- Fork of a desktop servo arm: turns on a vertical servo shaft and carries the tilting head between its legs.
- Datum: the turning axis at the lower servo horn's face, z up.
- Lower horn: 20 mm disc, four M3 threads on a 14 mm circle; its centre screw's 5.6 mm head stands 1.2 mm proud.
- Tilt axis: horizontal, 52 mm up, crossing the turning axis.
- Drive side: an equal horn, its face 26 mm from the turning axis.
- Far side: flanged ball bearing, 3 x 8 x 4 mm, flange outward, its ring spanning 25.9 to 29.9 mm from the turning axis. It's fixed to the head and must slide along its axis in the fork.
- The head's rear sweeps a 24 mm radius below the tilt axis.
- A cable tie holds a lead on the far side, 36 mm below the tilt axis.
- Torque from the head, all through the drive side: 0.26 N m with 100 g in the claw, 1.08 N m at stall.
- Indoors; 20,000 a year.

All tilt torque enters one leg and reaches the lower horn as twist in the web, so the web sets the section. A strap 25 mm wide and 2 mm thick has 21.8 mm left beside its outer hole. At stall, 1,080 N mm / (21.8 x 2² / 3) mm³ is 37 MPa in shear, which 5052-H32 bears easily.

The strap is stamped and folded to 56 mm outside, so the legs' inner faces are 52 mm apart. Their ends are rounded about the tilt axis.

The bearing needs a true seat that it can slide in. Both leg centres are therefore reamed in line after folding, to 8.02 mm, with a 0.3 mm chamfer outside for entry. On the drive side the same opening clears the horn's centre screw and admits a screwdriver to the axle.

Each leg has a 3.2 mm hole 36 mm below the axis for the tie, and another at 19 mm.

CAD program (CadQuery, mm):

```python
"""Long U bracket. Stands on its web; the centre hole of either leg takes the F693ZZ bearing from outside, and lets it float along the axis."""

import cadquery as cq

SHEET = 2
BEND_R = 2  # one thickness inside, the least for 5052-H32
BEND_OUT = BEND_R + SHEET
CENTRE_D = 8  # hole group of the 25T disc horn: centre hole and four M3 on a 14 circle
HOLE_D = 3.2
HOLE_CIRCLE = 7
CROSS = [(HOLE_CIRCLE, 0), (0, HOLE_CIRCLE), (-HOLE_CIRCLE, 0), (0, -HOLE_CIRCLE)]
STRAP_W = 25
U_SPAN, U_RISE = 56, 52  # outside width; underside of the web to the tilt axis
U_LEG_HOLES = (19, 36)  # below the tilt axis
U_WEB_HOLES = (-18, 18)
SEAT_D, SEAT_CHAMFER = 8.02, 0.3  # bearing seat, a slip fit after anodising

U_LEG = CROSS + [(0, -drop) for drop in U_LEG_HOLES]
U_WEB = CROSS + [(0, y) for y in U_WEB_HOLES]

out, inner = U_SPAN / 2, U_SPAN / 2 - SHEET
bracket = (
    cq.Workplane("YZ", origin=(-STRAP_W / 2, 0, 0))
    .polyline([(-out, 0), (out, 0), (out, U_RISE), (inner, U_RISE), (inner, SHEET),
               (-inner, SHEET), (-inner, U_RISE), (-out, U_RISE)])
    .close()
    .extrude(STRAP_W)
    .edges("|X").edges(">>Z[1]").fillet(BEND_R)
    .edges("|X").edges("<Z").fillet(BEND_OUT)
)
for y in (-inner, out):
    bracket = bracket.union(cq.Workplane("XZ", origin=(0, y, U_RISE)).circle(STRAP_W / 2).extrude(SHEET))

bracket = (
    bracket
    .copyWorkplane(cq.Workplane("XZ", origin=(0, -out, U_RISE)))
    .pushPoints([(0, 0)]).hole(SEAT_D)
    .pushPoints(U_LEG).hole(HOLE_D)
    .copyWorkplane(cq.Workplane("XY", origin=(0, 0, SHEET)))
    .pushPoints([(0, 0)]).hole(CENTRE_D)
    .pushPoints(U_WEB).hole(HOLE_D)
)

# the seats' outside edges: between the screw holes and the leg's round end in radius
result = (
    bracket.faces("<Y or >Y")
    .edges("%CIRCLE")
    .edges(cq.selectors.RadiusNthSelector(1))
    .chamfer(SEAT_CHAMFER)
)
```
